As a pool robot sinks, the air under its top cover must get out, and water must not be drawn back in. Each of the cover's four shoulders has a valve for this. You design the cap over it: 24,000 a year, one piece for all four places.

All sizes are from the valve's centre, on a flat seat 3 mm thick:

- four air holes of 7 mm on a radius of 11 mm;
- a rubber disc over them, 36 mm across and 1 mm thick, with a 6.2 mm hole. The cap must pinch it at its centre and leave its rim free to lift;
- a 3.5 mm screw from below, through the centre;
- two 4.2 mm locating holes, 23 mm to the front and to the rear.

Across, the seat is 57 mm wide, with the valve in the middle. Toward the nearer end of the robot it stops 33 mm from the valve's centre, and its outer corner there is rounded to 22 mm. The robot's handle swings over the cap, so stay below 25 mm in height. Swimmers' feet and hands will touch it.

The cap clamps the valve disc, shields it and lets the air escape. ASA suits sun and chlorine, and it is injection moulded.

It is a shell 54 × 62 mm and 16 mm high, with 2.5 mm walls. The sides lean and the top edge is rounded to 9 mm, so nothing catches a hand.

A central boss takes the screw from below, so no screw shows. It ends 0.8 mm above the seat and pinches the 1 mm disc there. A 5.8 mm spigot goes on through the disc's hole to the seat, so the screw tightens on plastic and can't crush the rubber. The disc's rim stays free.

Two pegs reach 3 mm down into the locating holes and stop the cap turning on its one screw. Four slots of 26 × 3 mm in the roof let the air out. The cap is the same front and rear, so one mould serves all four corners.

The part in CadQuery (millimetres):

```python
"""Vent cap. z = 0 is the seat; x points to the robot's outer side, where the corners are rounder."""

import math
import cadquery as cq

WALL, THIN_WALL = 3, 2.5
DRAFT = 1
PIN_DRAFT = 0.6
PILOT_35 = 2.8
CAP_W = 54
CAP_L = 62
CAP_H = 16
CAP_PEG_Y = 23
VENT_FLAP_T = 1
FLAP_SPIGOT_D = 5.8
FLAP_SQUEEZED = 0.8


def lean_in(length, draft):
    return abs(length) * math.tan(math.radians(draft))


def pin(start, end, d, at=(0, 0), draft=0):
    """A boss or hole of diameter d at start; it narrows by the draft."""
    return cq.Workplane(
        obj=cq.Solid.makeCone(
            d / 2,
            d / 2 - lean_in(end - start, draft),
            abs(end - start),
            cq.Vector(at[0], at[1], start),
            cq.Vector(0, 0, math.copysign(1, end - start)),
        )
    )


def pilot(mouth, end, d, at=(0, 0)):
    """The cored hole for a thread-forming screw."""
    return pin(mouth, end, d + 0.15, at, PIN_DRAFT)


def foot(inset=0):
    """The cap's outline, moved inward by so much."""
    return (
        cq.Sketch()
        .rect(CAP_W - 2 * inset, CAP_L - 2 * inset)
        .vertices("<X")
        .fillet(13 - inset)
        .reset()
        .vertices(">X")
        .fillet(23 - inset)
        .reset()
    )


rim = cq.Workplane("XY").placeSketch(foot()).extrude(1.2)
dome = (
    cq.Workplane("XY", origin=(0, 0, 1.2))
    .placeSketch(foot())
    .extrude(CAP_H - 1.2, taper=10.8)
    .faces(">Z")
    .edges()
    .fillet(9)
)
cavity = (
    cq.Workplane("XY")
    .placeSketch(foot(THIN_WALL))
    .extrude(CAP_H - THIN_WALL, taper=10)
    .faces(">Z")
    .edges()
    .fillet(6.5)
)
cap = rim.union(dome).cut(cavity)

cap = cap.union(pin(CAP_H - 1, VENT_FLAP_T * FLAP_SQUEEZED, 7.6, draft=PIN_DRAFT))
cap = cap.union(pin(1, 0, FLAP_SPIGOT_D, draft=DRAFT))
for s in (-1, 1):
    cap = cap.union(pin(CAP_H - 2, -WALL, 4.2, (0, s * CAP_PEG_Y), PIN_DRAFT))
cap = cap.cut(pilot(0, CAP_H - 2.5, PILOT_35))

slots = (
    cq.Workplane("XY", origin=(0, 0, CAP_H - 4))
    .pushPoints([(0, v) for v in (-14, -7, 7, 14)])
    .rect(26, 3)
    .extrude(5)
    .edges("|Z")
    .fillet(1.4)
)
cap = cap.cut(slots)

result = cap
```
